Please design the foot of a robot arm's column. Heights are from the floor, angles about the column axis.

- Below: a flange with its face at 22 and a 78 mm pilot rising to 24. Four M4 screws come up on an 85 mm circle at 0, 45, 135 and 180°, reaching 7 mm past the face.
- Above: a tube, 90 outside and 86 inside, starts at 66. Three rods clamp tube, foot and flange together.
- Inside: a 78 mm plug takes M5 button screws (heads 2.75 high) radially at height 45, at 45, 135, 225 and 315°. From 52 up there is a cylinder block 82 across.
- At 270°, eleven hoses enter in a rubber grommet, 65 × 13, centred at height 33.

The plug brings in 28.5 N m of twist, the tube 60 N m of tilt. Screw heads mustn't stand out of the 90 mm column. It works under water. We need 20 a year.

The foot joins three round neighbours on one axis, so it is turned from 6061-T6 tube and black anodised against the water. A 78 mm bore takes the flange's pilot and the plug. Above 51.5 it opens to 83, because the cylinder block is 82 across. A spigot 4 mm high centres the tube.

The base flares to 116 mm, with a 9 mm radius into the column, to spread the tilt over the flange. The twist puts only 28.5 / (4 × 0.039) = 183 N on each radial screw. Their seats are sunk 3.5 mm, in flats 2.2 mm deep, so heads 2.75 high stay inside the 90 mm outline.

The hose slot is milled through one side only. It takes the wall where M4 threads at 225 and 315° would sit, and the four given positions avoid it. Those threads are 8 mm deep for screws that reach 7.

The part in build123d (millimetres):

```python
"""Column foot."""

import math
from build123d import *

def cos(angle):
    return math.cos(math.radians(angle))


def sin(angle):
    return math.sin(math.radians(angle))


PITCH = {2.5: 0.45, 3: 0.5, 4: 0.7, 5: 0.8, 6: 1, 8: 1.25}
CLEAR = {2.5: 2.9, 3: 3.4, 4: 4.5, 5: 5.5, 6: 6.6, 8: 9}
PILOT_PLAY = 0.06  # on the diameter, taken off the spigot
LEAD_IN = 0.5
NO_ROOM = 200  # a cut that runs out of the piece
BASE_HIGH = 22
COLUMN_R, SLEEVE_BORE, FOOT_TOP, FOOT_FLARE = 45, 43, 66, 58
FOOT_PCD, FOOT_BORE, FOOT_ANGLES = 85, 39, (0, 45, 135, 180)
FOOT_SCREWS, RADIAL_Z, RADIAL_SEAT, PAD_Z = (45, 135, 225, 315), 45, 3.5, 49
FOOT_STEP = 51.5
INLET_Z = 33
INLET = (65, 13)
FLIP = Rot(180, 0, 0)


def around(radius, angles, z=0.0):
    return [Pos(radius * cos(a), radius * sin(a), z) for a in angles]


def radial(radius, angles, z):
    return [Plane((radius * cos(a), radius * sin(a), z), (-sin(a), cos(a), 0), (cos(a), sin(a), 0)).location for a in angles]


def below(places):
    """The same places, for work from the other side."""
    return [place * FLIP for place in places]


def outline(*points, plane=Plane.XY):
    """A sketch through points; a third figure breaks that corner with a chamfer, or with a radius if it is negative."""
    with BuildSketch() as sketch:
        Polygon(*[p[:2] for p in points], align=None)
        for x, y, size in (p for p in points if len(p) > 2):
            corner = sketch.vertices().sort_by_distance((x, y, 0))[0]
            chamfer(corner, size) if size > 0 else fillet(corner, -size)
    return plane * sketch.sketch


def half_section(*points):
    """The half section of a turned piece, through points (radius, z)."""
    return outline(*points, plane=Plane.XZ)


def cut_holes(places, *profile):
    """Cuts a round hole of that profile (radius, depth) down from each place."""
    points = [(0, 0, -profile[0][1]), *[(r, 0, -depth) for r, depth in profile if r], (0, 0, -profile[-1][1])]
    with Locations(*places):
        add(Solid.revolve(Face(Wire.make_polygon(points)), 360, Axis.Z), mode=Mode.SUBTRACT)


def tapped(places, size, depth):
    """Blind threads, drilled three pitches deeper."""
    core, end = size - PITCH[size], depth + 3 * PITCH[size]
    cut_holes(places, (size / 2, 0), (size / 2, depth), (core / 2, depth), (core / 2, end), (0, end + 0.18 * core))


spigot = SLEEVE_BORE - PILOT_PLAY / 2
with BuildPart() as foot:
    revolve(half_section((FOOT_BORE, BASE_HIGH, LEAD_IN), (FOOT_FLARE, BASE_HIGH), (FOOT_FLARE, BASE_HIGH + 3.5, 0.8),
            (COLUMN_R + 1, BASE_HIGH + 4.5, -9), (COLUMN_R, FOOT_TOP), (spigot, FOOT_TOP),
            (spigot, FOOT_TOP + 4, 0.3), (spigot - 1.45, FOOT_TOP + 4), (spigot - 1.45, FOOT_STEP), (FOOT_BORE, FOOT_STEP, LEAD_IN)), Axis.Z)
    with BuildSketch(*radial(COLUMN_R - 2.2, FOOT_SCREWS, PAD_Z)):
        RectangleRounded(22, 28, 10)
    extrude(amount=5, mode=Mode.SUBTRACT)
    cut_holes(radial(COLUMN_R, FOOT_SCREWS, RADIAL_Z), (5.5, 0), (5.5, RADIAL_SEAT), (CLEAR[5] / 2, RADIAL_SEAT), (CLEAR[5] / 2, COLUMN_R - FOOT_BORE + 1))
    with BuildSketch(Plane.XZ):  # way in for the hoses
        with Locations((0, INLET_Z)):
            SlotOverall(*INLET)
    extrude(amount=NO_ROOM, mode=Mode.SUBTRACT)
    tapped(below(around(FOOT_PCD / 2, FOOT_ANGLES, BASE_HIGH)), 4, 8)

result = foot.part
```
